- A double-ended piston drives a gripper's jaws through a lever that enters it from the side. Air acts on either end; the middle is open to the room.
- Datum: the cylinder's axis and the gripper's middle plane. The piston's middle travels from −3.4 to +4.0 mm.
- Bores: two hard-anodised aluminium cups of 20 mm, plain from 5.6 mm outward, with floors at ±17 mm. On each floor stands an air boss 8 mm across and 3.5 high.
- Lever: head 7 mm wide and 12.1 thick, reaching up to 4.2 mm past the axis. It tilts 10° each way and bears on a folded steel lining 0.5 mm thick and 12.2 wide.
- It carries two O-rings 17 × 1.5, and a split magnet ring 19.6 × 15.6 × 2.5 read by switches outside.
- Push: 251 N at 8 bar. Up to 2 cycles a second.
- Greased for life, 5 to 60 °C.
- 3,000 needed yearly.

Acetal slides on greased, hard-anodised aluminium without guide rings, and it is light. Lands and grooves are turned in one chucking, then the pocket is milled.

The diameter is 19.85 mm. The 0.15 mm of play covers about 0.09 mm of growth from 20 to 60 °C. At 26 mm long, the piston reaches the floor at the +4.0 end and keeps 0.6 mm in hand at the other.

Seal grooves of 17.35 mm squeeze the O-rings by 12%. Set 22.2 mm apart, they stay in plain bore at both ends of travel. A recess 9 mm across and 3.8 deep in each end clears the boss, and a shallow 14 mm dish lets air in behind a piston that lies on the floor.

The pocket is 8.3 mm along the axis and 15.4 across, and goes 5.2 mm past the axis, which takes the lining and the head. A flat relief 9.4 mm wide gives the lever's neck room to tilt. The magnet's groove is beside the pocket, 7.4 mm from the middle.

The model, in build123d:

```python
"""Piston. Along z about its middle; the pocket for the lever opens toward -y."""

from build123d import *

LEAD = 0.3
BORE_D = 20
PISTON_D, PISTON_L = 19.85, 26  # its play takes up its growth at 60 C and any offset between the two cups
SEAL_PITCH, SEAL_GROOVE_D, SEAL_GROOVE_W = 22.2, 17.35, 1.8  # squeezes the moving seal by 12%; at the +4.0 end of travel it is still 0.6 inside the plain bore
RECESS_D, RECESS_L = 9, 3.8  # clears the port's boss
DISH_D, DISH_DEPTH = 14, 0.5  # lets air behind a piston that lies on the cup's floor
POCKET_W, POCKET_L, POCKET_R, POCKET_FLOOR = 8.3, 15.4, 1.6, 5.2  # floor: beyond the axis
RELIEF_W, RELIEF_FLOOR = 9.4, 4  # room for the lever's neck to rock
MAGNET_BORE = 15.6
MAGNET_AT, MAGNET_GROOVE_W = 7.4, 2.6  # the magnet runs past the switches outside with the piston's whole stroke

r, end = PISTON_D / 2, PISTON_L / 2
with BuildPart() as piston:
    with BuildSketch(Plane.XZ):
        Polygon(
            (0, 0), (r, 0), (r, end - LEAD), (r - LEAD, end), (DISH_D / 2, end), (DISH_D / 2, end - DISH_DEPTH),
            (RECESS_D / 2, end - DISH_DEPTH), (RECESS_D / 2, end - RECESS_L), (0, end - RECESS_L), align=None)
        with Locations((SEAL_GROOVE_D / 2, SEAL_PITCH / 2)):
            Rectangle(r, SEAL_GROOVE_W, align=(Align.MIN, Align.CENTER), mode=Mode.SUBTRACT)
        mirror(about=Plane.XZ)
        with Locations((MAGNET_BORE / 2, MAGNET_AT)):
            Rectangle(r, MAGNET_GROOVE_W, align=(Align.MIN, Align.CENTER), mode=Mode.SUBTRACT)
    revolve(axis=Axis.Z)
    with BuildSketch(Plane.XZ.offset(RELIEF_FLOOR)):
        Rectangle(BORE_D, RELIEF_W)
    extrude(amount=r, mode=Mode.SUBTRACT)
    with BuildSketch(Plane.XZ.offset(-POCKET_FLOOR)):
        RectangleRounded(POCKET_L, POCKET_W, POCKET_R)
    extrude(amount=PISTON_D, mode=Mode.SUBTRACT)
    mouth = piston.faces().filter_by(Plane.XZ).sort_by(Axis.Y)[0].inner_wires()[0]
    chamfer(mouth.edges(), LEAD)

result = piston.part
```
